Behind a servo motor's rear shield, this part encloses the resolver and carries a sensor module that is turned by hand, sealed to IP64; 5,000 are needed a year. From its front face and the shaft axis, seen from the rear with the module on top, it fits a 74.96 mm register 6 mm long, is held by M4 × 30 screws at (42, 24) and quarter turns, continues a cross-shaped body 94 mm over the flats with 58 mm arms, and takes a cover with M4 screws at (42, −23.5) and quarter turns. The resolver, 52.4 mm across, reaches 26 mm in, with two lead plugs beside it; the module's 16 mm neck enters from above at 24 mm, its collar seated 49.5 mm above the axis and its retaining ring bearing 11 mm lower, and a 4 mm stop pin stands 13 mm to the left of the neck.

Rooms, bosses and an outline that continues the body suit die casting in A380. The casting opens rearward, and one slide forms the module's seat and cores its bore.

The housing is 34.6 long. A room of 41 radius surrounds the resolver, and pockets in the three free arms widen it, one of them for the lead plugs, leaving walls of 3.5 round the pockets at the rim. Between the room and the housing screws' notches the wall there is 2.4, and above the lightening hole in the top arm 2.1. The top arm stays thick: it gives the neck a bore 11 mm long, with a milled flat beneath, open to the rear, so the retaining ring can slide in from there.

An ear on the module's seat backs the stop pin, which is pressed 6 deep. The housing screws sit in corner notches, 22.5 behind the front face, which leaves 7.5 of a 30 mm screw for the thread.

Machining is kept to the 75 mm register bore, both ends, the module's seat, bore and flat, and the holes. Cored holes lighten the solid corners.

The part in FreeCAD (millimetres):

```python
"""Resolver housing."""

import math

import FreeCAD as App
import Part
from FreeCAD import Vector

DRAFT, CORE_DRAFT, CAST_R = 1, 2, 1  # die castings: draft outside and inside, inside corners
STOCK = 0.5  # on cast faces that are machined
EDGE, SEAM = 0.5, 0.6  # lead-in chamfers; bevels at the joints of the motor's body
PITCH = {2.5: 0.45, 3: 0.5, 4: 0.7, 5: 0.8, 6: 1, 8: 1.25}
TAP_DRILL = {2.5: 2.05, 3: 2.5, 4: 3.3, 5: 4.2, 6: 5, 8: 6.8}
CLEARANCE = {2.5: 2.7, 3: 3.4, 4: 4.5, 5: 5.5, 6: 6.6}
DRILL_POINT = 140
UNDERSIZE = 0.02
PILOT_D, PILOT_L = 75, 6
DOWEL_D = 4
BODY_W, ARM_W, NOTCH_R, ARM_R = 94, 58, 7, 2
HOUSING_L = 34.6
POCKET_R = 43.5
WALL = 4
HOUSING_POCKET = (-15.5, 15.5)
HOUSING_SCREW_AT = (42, 24)
HOUSING_SEAT = 22.5
HOUSING_NOTCH_R = 4.75
CORE_AT = (40.5, 22.5)
CORE_D = 7
COVER_SCREW_AT = (42, -23.5)
COVER_DEPTH = 10
HOUSING_ROOM_R, HOUSING_CORES, HOUSING_CORE_D = 41, ((-16.5, 42.7), (16.5, 42.7)), 4.5
MODULE_AT = 24
MODULE_SEAT, MODULE_WALL = 49.5, 11
STOP_R = 13
STOP_PIN_DEPTH = 6
STOP_EAR_D = 8
NECK_D = 16
MODULE_COLLAR_D = 20
LOWER_ARMS = (0, 180, 270)
X_AXIS, Z_AXIS = Vector(1, 0, 0), Vector(0, 0, 1)


def tan(degrees):
    return math.tan(math.radians(degrees))


def pinwheel(point):
    """A point and its copies on the other three arms."""
    x, y = point
    return [(x, y), (-y, x), (-x, -y), (y, -x)]


def turned(profile):
    """The solid turned about Z from (diameter, z) points."""
    points = [Vector(d / 2, 0, z) for d, z in profile]
    return Part.Face(Part.makePolygon(points + points[:1])).revolve(Vector(), Z_AXIS, 360)


def rounded(corners, z):
    """A closed wire at z; corners: (x, y, radius), all of them square."""
    bends = []
    for k, (x, y, r) in enumerate(corners):
        corner = Vector(x, y, z)
        before, after = corners[k - 1], corners[(k + 1) % len(corners)]
        back = (Vector(before[0], before[1], z) - corner).normalize()
        ahead = (Vector(after[0], after[1], z) - corner).normalize()
        middle = corner + (back + ahead) * (r * (1 - math.sqrt(0.5)))
        bends.append((corner + back * r, middle, corner + ahead * r))
    edges = []
    for k, (start, middle, end) in enumerate(bends):
        edges.append(Part.LineSegment(bends[k - 1][2], start).toShape())
        if corners[k][2] > 0:
            edges.append(Part.Arc(start, middle, end).toShape())
    return Part.Wire(edges)


def drafted(outline, size, z, length, angle, radius=0):
    """The outline at z, drawn up or down so far, narrowing by the angle; radius rounds its far end."""
    end = z + length
    far_size = size - abs(length) * tan(angle)
    prism = Part.makeLoft([outline(size, z), outline(far_size, end)], True, True)
    if radius:
        prism = prism.makeFillet(radius, [e for e in prism.Edges if abs(e.CenterOfMass.z - end) < 1e-3])
    return prism


def drill_depth(thread, depth):
    return depth + 2 * PITCH[thread]


def blind_hole(d, depth, thread=0, thread_depth=0):
    """Runs from z = 0 down, and ends in the drill's point."""
    mouth = [(thread, 0), (thread, -thread_depth), (d, -thread_depth)] if thread else [(d, 0)]
    return turned([(0, 0), *mouth, (d, -depth), (0, -depth - d / 2 / tan(DRILL_POINT / 2))])


def tapped(thread, depth):
    return blind_hole(TAP_DRILL[thread], drill_depth(thread, depth), thread, depth)


def core_pin(d, depth, through=False):
    """A cored hole, from z = 0 down."""
    pin = Part.makeCone(d / 2 - depth * tan(CORE_DRAFT), d / 2, depth, Vector(0, 0, -depth))
    if not through:
        pin = pin.makeFillet(0.6, [e for e in pin.Edges if abs(e.CenterOfMass.z + depth) < 1e-3])
    return pin


def from_front(points, z=0):
    return [App.Placement(Vector(x, y, z), App.Rotation(X_AXIS, 180)) for x, y in points]


def from_rear(points, z):
    return [App.Placement(Vector(x, y, z), App.Rotation()) for x, y in points]


def from_top(points, height):
    """points: (x, z) on the top face."""
    return [App.Placement(Vector(x, height, z), App.Rotation(X_AXIS, -90)) for x, z in points]


def placed(shape, places):
    """A copy of the shape at each place."""
    return [shape.transformed(place.toMatrix()) for place in places]


def body_outline(grow, z):
    """The motor's cross-shaped section."""
    a, b = BODY_W / 2 + grow, ARM_W / 2 + grow
    arm, inner = ARM_R + grow, NOTCH_R - grow
    return rounded([
        (a, -b, arm), (a, b, arm), (b, b, inner),
        (b, a, arm), (-b, a, arm), (-b, b, inner),
        (-a, b, arm), (-a, -b, arm), (-b, -b, inner),
        (-b, -a, arm), (b, -a, arm), (b, -b, inner),
    ], z)


def body_wall(length):
    """A casting's outside between two faces that are machined later; it is parted behind its front bevel."""
    grow = (length - SEAM) * tan(DRAFT)
    wall = drafted(body_outline, grow, SEAM, length + STOCK - SEAM, DRAFT)
    bevel = drafted(body_outline, grow, SEAM, -SEAM - STOCK, 45)
    return wall.fuse(bevel).removeSplitter()


def pocket_outline(grow, z):
    """Cores out the arm on +x."""
    low, high = HOUSING_POCKET[0] - grow, HOUSING_POCKET[1] + grow
    r = 3 + grow
    return rounded([(-grow, low, r), (POCKET_R + grow, low, r), (POCKET_R + grow, high, r), (-grow, high, r)], z)


def cored_room(radius, arms, z, depth):
    """The round room in a casting and the pockets in its arms, from the open end at z down."""
    end = z - depth
    room = Part.makeCone(radius - depth * tan(CORE_DRAFT), radius, depth, Vector(0, 0, end))
    room = room.makeFillet(CAST_R, [e for e in room.Edges if abs(e.CenterOfMass.z - end) < 1e-3])
    pocket = drafted(pocket_outline, 0, z, -depth, CORE_DRAFT, CAST_R)
    return room.fuse([pocket.rotated(Vector(), Z_AXIS, angle) for angle in arms]).removeSplitter()


def notch_outline(radius, z):
    """The seat of a screw head in an arm's corner, open to both faces."""
    x, y = HOUSING_SCREW_AT
    right, top = x + BODY_W / 4, y + BODY_W / 4
    return rounded([(x - radius, y - radius, radius), (right, y - radius, 0), (right, top, 0), (x - radius, top, 0)], z)


def notch(radius, seat, depth, draft):
    """The same as a solid, opening toward the rear."""
    return drafted(notch_outline, radius + depth * tan(draft), seat + depth, -depth, draft)


def ear_outline(radius, z):
    """For the stop pin."""
    return Part.Wire([
        Part.LineSegment(Vector(-STOP_R, -radius, z), Vector(0, -radius, z)).toShape(),
        Part.Arc(Vector(0, -radius, z), Vector(radius, 0, z), Vector(0, radius, z)).toShape(),
        Part.LineSegment(Vector(0, radius, z), Vector(-STOP_R, radius, z)).toShape(),
        Part.Arc(Vector(-STOP_R, radius, z), Vector(-STOP_R - radius, 0, z), Vector(-STOP_R, -radius, z)).toShape(),
    ])


HOUSING_HOLES = pinwheel(HOUSING_SCREW_AT)
COVER_HOLES = pinwheel(COVER_SCREW_AT)
HOUSING_BORE = [(PILOT_D + 1.2, 0), (PILOT_D, 1.5), (PILOT_D, PILOT_L)]
CLIP_FLAT_W, CLIP_FLAT_R, CLIP_FLAT_AT = 33, 4.5, 10.5  # seat of the module's circlip
CLIP_FLAT, NECK_CORE_D, STOP_CORE_D = MODULE_SEAT - MODULE_WALL, NECK_D - 1.2, DOWEL_D - 0.6


def resolver_housing_casting():
    """Parted at the front bevel; a slide forms the module's seat and cores its bore."""
    seat, rise = from_top([(0, MODULE_AT)], MODULE_SEAT + STOCK), MODULE_SEAT - BODY_W / 2 + 1
    casting = body_wall(HOUSING_L)

    room = cored_room(HOUSING_ROOM_R, LOWER_ARMS, HOUSING_L + STOCK, HOUSING_L + STOCK - PILOT_L)
    low, high = [CLIP_FLAT - 0.2 + (z - HOUSING_L) * tan(1.5) for z in (0, 40)]
    stock = Part.Face(Part.makePolygon([
        Vector(-60, low, 0), Vector(-60, 60, 0), Vector(-60, 60, 40), Vector(-60, high, 40), Vector(-60, low, 0),
    ])).extrude(Vector(120, 0, 0))  # stock under the module's neck
    casting = casting.cut(room.cut(stock))
    casting = casting.cut(turned([(0, -STOCK), (PILOT_D - 1.4, -STOCK), (PILOT_D - 0.8, PILOT_L), (0, PILOT_L)]))

    screw_notch = notch(HOUSING_NOTCH_R, HOUSING_SEAT, HOUSING_L + STOCK - HOUSING_SEAT, DRAFT)
    casting = casting.cut([screw_notch.rotated(Vector(), Z_AXIS, angle) for angle in (0, 90, 180, 270)])

    for holes, d, depth in (
        (HOUSING_HOLES, 4.2, HOUSING_SEAT + STOCK),
        (pinwheel((CORE_AT[0], -CORE_AT[1])), CORE_D, 20),
        (HOUSING_CORES, HOUSING_CORE_D, 15),
        ([(x, 42.5) for x in (-9, 0, 9)], HOUSING_CORE_D, 13),
    ):
        casting = casting.cut(placed(core_pin(d, depth, holes is HOUSING_HOLES), from_front(holes, -STOCK)))
    for holes, d, depth in ((COVER_HOLES, 3, 9), (HOUSING_CORES[1:], HOUSING_CORE_D, 15)):
        casting = casting.cut(placed(core_pin(d, depth), from_rear(holes, HOUSING_L + STOCK)))

    ear = drafted(ear_outline, STOP_EAR_D / 2, -rise, rise, 2 * CORE_DRAFT)
    collar = Part.makeCone(MODULE_COLLAR_D / 2 + 0.2, MODULE_COLLAR_D / 2, rise, Vector(0, 0, -rise))
    casting = casting.fuse(placed(ear, seat) + placed(collar, seat)).removeSplitter()
    casting = casting.cut(placed(core_pin(NECK_CORE_D, MODULE_WALL + 2, through=True), seat))
    stop = from_top([(-STOP_R, MODULE_AT)], MODULE_SEAT + STOCK)
    return casting.cut(placed(core_pin(STOP_CORE_D, STOP_PIN_DEPTH + 1), stop))


housing = resolver_housing_casting()
housing = housing.common(Part.makeBox(200, 200, HOUSING_L, Vector(-100, -100, 0)))
housing = housing.cut(turned([(0, 0), *HOUSING_BORE, (0, PILOT_L)]))

clip_flat = Part.Face(rounded([
    (-CLIP_FLAT_W / 2, CLIP_FLAT - 3 * CLIP_FLAT_R, CLIP_FLAT_R),
    (CLIP_FLAT_W / 2, CLIP_FLAT - 3 * CLIP_FLAT_R, CLIP_FLAT_R),
    (CLIP_FLAT_W / 2, CLIP_FLAT, CLIP_FLAT_R),
    (-CLIP_FLAT_W / 2, CLIP_FLAT, CLIP_FLAT_R),
], CLIP_FLAT_AT))
housing = housing.cut(clip_flat.extrude(Vector(0, 0, HOUSING_L)))

housing = housing.cut([Part.makeCylinder(CLEARANCE[4] / 2, HOUSING_SEAT, Vector(x, y, 0)) for x, y in HOUSING_HOLES])
housing = housing.cut(placed(tapped(4, COVER_DEPTH), from_rear(COVER_HOLES, HOUSING_L)))

# seat and bore of the module's neck
neck = from_top([(0, MODULE_AT)], MODULE_SEAT)
for tool in (
    Part.makeCylinder(MODULE_COLLAR_D, WALL),
    Part.makeCylinder(NECK_D / 2, MODULE_WALL + 1, Vector(0, 0, -MODULE_WALL - 1)),
    Part.makeCone(NECK_D / 2, NECK_D / 2 + EDGE, EDGE, Vector(0, 0, -EDGE)),
):
    housing = housing.cut(placed(tool, neck))

stop_hole = blind_hole(DOWEL_D - 0.2, STOP_PIN_DEPTH + 0.6, DOWEL_D - UNDERSIZE, STOP_PIN_DEPTH)
housing = housing.cut(placed(stop_hole, from_top([(-STOP_R, MODULE_AT)], MODULE_SEAT)))

result = housing.removeSplitter()
Part.show(result)
```
